A towing robot has two lengthwise members, one each side of its battery, that tie the front, the rocker pivots and the hitch together. Design one; 120 are needed a year.

Datum: floor under the robot's middle; y aft, z up, x outboard; mm.
- Room across: x 88 (battery tray) to x 100 (gearbox).
- Front plate: rear face at y -335, z 52 to 226.
- Hitch plate: front face at y 316, z 166 to 305; its bolts lie at z 225 and 285.
- Cross members rest on it at z 226, each 30 wide, at y ±152, ±190 and ±280.
- Rear castor beam: top at z 166, from y 228 aft.
- Battery tray: y ±136, z 55 to 77.
- Rocker pivot pin: 20 diameter at y -120, z 72, in line with a second support; 1,500 N in any direction.
- Castor wheels sweep below z 140, ahead of y -165 and aft of y 180.
- Hitch pull: 3,000 N at z 255, shared by two members.

Everything this member joins lies in one upright plane, so a flat plate does it: S235, 6 mm, laser cut and welded to its neighbours. That leaves 6 mm to the gearbox.

The outline follows the neighbours. The top edge lies at z 226 under the cross members. The belly drops to z 50 between y -144 and 144, to wall in the battery and reach the pivot, and rises to z 166 at both ends, above the castors. At the rear a narrow fin climbs the hitch plate to z 298, so the weld runs past both rows of bolts.

Half the pull, 1,500 N, acts 59 mm above the middle of the lowest section, which is 60 mm high: 1,500 x 59 / 3,600 + 1,500 / 360 = 29 MPa. The pin presses with 1,500 / (20 x 6) = 12.5 MPa. Strength is no issue, and a 160 x 90 window saves 0.66 kg. The pivot hole is bored in line with its partner after welding and then reamed to 20, because weld shrinkage would put two finished holes out of line. A hole cut at 20 would leave the reamer nothing to cut, so the laser cuts it at 18, which leaves 1 mm a side to bring it into line. The designer of the second support is asked to cut that hole at 18 too.

CAD program (build123d, mm):

```python
"""Keel. Drawn as seen from the left; it ties the pivots to the bumper and the hitch, and walls the battery in."""

from build123d import *

SKIRT_Z = 55
BASE_Z = 226
KEEL_T = 6
FRONT_Y = -335
HITCH_Y = 328
HITCH_T = 12
CASTOR_H = 158
PAD_T = 8
PIVOT_Y, PIVOT_Z = -120, 72  # the body's front support: far enough ahead for a laden stop, and low, so that braking takes little load off the tyre
PIVOT_CUT = 18  # bored in line with its partner after welding, then reamed to 20 for the pin

belly, rear = CASTOR_H + PAD_T, HITCH_Y - HITCH_T
with BuildPart() as keel:
    with BuildSketch() as outline:
        Polygon((FRONT_Y, BASE_Z), (FRONT_Y, belly), (-175, belly), (-144, 105), (-144, SKIRT_Z - 5), (144, SKIRT_Z - 5), (144, 105), (175, belly), (rear, belly),
                (rear, 298), (rear - 10, 298), (rear - 16, BASE_Z), align=None)
        fillet([v for v in outline.vertices() if abs(v.X) < 200], 8)
        with Locations((PIVOT_Y, PIVOT_Z)):
            Circle(PIVOT_CUT / 2, mode=Mode.SUBTRACT)
        with Locations((25, 140)):
            RectangleRounded(160, 90, 20, mode=Mode.SUBTRACT)
    extrude(amount=KEEL_T)

result = keel.part
```
